- Presses a small diaphragm pump down into its cradle inside a table-top unit, and keeps its vibration from reaching the housing.
- Pump: head 27 mm across, 65 g with its motor, lying flat. Round the head lies a foam sleeve 3 mm thick and 18 mm long, which grips well when squeezed to about two thirds.
- The cradle below is two ribs 1.4 mm thick and 12 mm apart, under the sleeve. They are hollowed to a radius of 15.5 mm round the pump's axis, and end 4 mm below it.
- Fixing points: two posts 6 mm across, level with the pump's axis and 21.5 mm to each side of it, for 2.9 mm screws with 5.5 mm heads.
- Assembly is from above, with a screwdriver.
- Indoors, next to a warm motor. One a unit, 20,000 a year.

The load is small, only a 65 g pump that shakes, so what matters is an even squeeze on the foam. A moulded ABS saddle gives that if the cradle below bears on as much foam, and sets it by its shape and not by how tightly the screws are driven.

The saddle is a half circle of 15.5 mm radius. Round a 27 mm head that leaves 2 mm for the 3 mm foam, or two thirds, as long as the head lies on its axis. As drawn, it does not. The cradle's two ribs bear on about 3 mm of the sleeve's length and the saddle on 12 mm, so the ribs sink up to four times as deep. Above and below together, the foam is squeezed by 1.9 mm, of which as little as 0.4 mm is then left above the head. The head stays gripped, but the foam above it keeps up to 2.6 mm, nearly nine tenths, and misses the two thirds. The cradle must change, and not the clamp: a wall 2 mm thick that joins the two ribs, curved to the same 15.5 mm radius and open to the underside of the housing so that it can be moulded, bears on as much foam as the saddle and keeps the head close to its axis. Its ears lie in the plane of the axis and land on the posts, which stops the screws from crushing the foam any further.

Saddle and ears are 2 mm thick. The clamp is 12 mm wide, so it bears on the middle of the 18 mm sleeve and never on bare pump. The holes are 3.2 mm, 43 mm apart. A screw head clears the side of the saddle by about 1 mm, so it can be driven straight down.

The sides taper by 1.5°, and the part comes out of a mould that opens along the screws.

The model, in CadQuery:

```python
"""Pump clamp. A saddle with two ears, over the pump's sleeve or over a valve and its pad."""

import math

import cadquery as cq

CLEAR_D = 3.2
PUMP_D = 27
SLEEVE_T = 3
PAD_T = 2
FOAM_LEFT = 0.68
CLAMP_T = 2
CLAMP_WIDTH = 12
CLAMP_SPAN = 43
STRAP_WIDTH = 8
STRAP_SPAN = 28
VALVE_SIZE = (30, 15, 13)
CRADLE_R = PUMP_D / 2 + SLEEVE_T * FOAM_LEFT
STRAP_H = VALVE_SIZE[2] / 2 + PAD_T * FOAM_LEFT


def clamp_room(valve, wall=0):
    """What a clamp spans, as a section across it, grown by wall."""
    room = cq.Workplane("XZ")
    if valve:
        height = STRAP_H + wall
        bottom = (VALVE_SIZE[1] + 0.8) / 2 + wall
        top = bottom - height / math.tan(math.radians(88))
        return room.polyline([(-bottom, 0), (bottom, 0), (top, height), (-top, height)]).close()
    return room.circle(CRADLE_R + wall)


valve = False

span, width = (STRAP_SPAN, STRAP_WIDTH) if valve else (CLAMP_SPAN, CLAMP_WIDTH)
ears = cq.Workplane("XY").box(span + 10, 2 * width, CLAMP_T, centered=(True, True, False))
outline = (
    cq.Workplane("XY")
    .placeSketch(cq.Sketch().rect(span + 8, width).vertices().fillet(3))
    .extrude(span / 2, taper=1.5)
)
holes = cq.Workplane("XY").rarray(span, 1, 2, 1).circle(CLEAR_D / 2).extrude(CLAMP_T)

clamp = (
    clamp_room(valve, CLAMP_T)
    .extrude(width, both=True)
    .union(ears)
    .cut(clamp_room(valve).extrude(width, both=True))
    .intersect(outline)
    .cut(holes)
)

result = clamp
```
